- Ties a robot's two mast columns together; four of the five also carry a shelf.
- Between the end plates it has 646 mm. The plates are steel, 83 mm high.
- Datum for depth: the rear edge of the lift carriage, which passes in front. The end plates reach from 27 mm ahead of it to 45 mm behind it.
- Two steel shelf arms, 4 mm thick, join it 224 mm either side of the middle.
- Two steel ribs at each end, 3 mm thick, brace its front to the end plate and stand 9 mm ahead of it.
- A 490 N tote sits up to 220 mm behind the bar.
- A sideways pull of 347 N on the mast bends columns and bars as a frame; the bars are 678 mm apart in height.
- Stiffness matters, because the fork must meet its rack place.
- Needed: 1000 a year.

The bar is twisted by the shelf and bent by the mast frame, and a closed tube resists both. It is 30 x 75 x 2 mm hollow section in S235, which welds to plates, arms and ribs, sawn square to 646 mm with no other work.

The 75 mm side stands upright, because the frame bends the bar in that plane. Each end sees about 347 N x 0.678 m / 2 = 118 N m, or 17 MPa. Laid flat, the same tube would be 4.2 times softer.

The tote's twist is 490 N x 0.22 m = 108 N m, half to each end, which gives about 7 MPa of shear. Stiffness, not strength, is what the section is for. At 30 mm deep it fits, with its ribs, between the carriage's path and the rear of the end plates: 2 mm stay free ahead of the ribs and 4 mm behind the bar.

The model, in build123d:

```python
"""Cross bar. The origin is its middle, 26 mm behind the rear edge of the lift carriage; x runs to the rear, y along the bar and z up."""

from build123d import *

MAST_Y = 330
BAR = (30, 75, 2)
BAR_PLATE_T = 6
BAR_SHIM = 1  # chosen at assembly, so that the columns keep their gauge at every bar


def box_tube(plane, section, length):
    """Rectangular hollow section, half as long as that to both sides of the plane."""
    w, h, wall = section
    with BuildSketch(plane) as tube:
        RectangleRounded(w, h, 2 * wall)
        RectangleRounded(w - 2 * wall, h - 2 * wall, wall, mode=Mode.SUBTRACT)
    extrude(tube.sketch, length / 2, both=True)


with BuildPart() as bar:
    box_tube(Plane.XZ, BAR, 2 * (MAST_Y - BAR_SHIM - BAR_PLATE_T))

result = bar.part
```
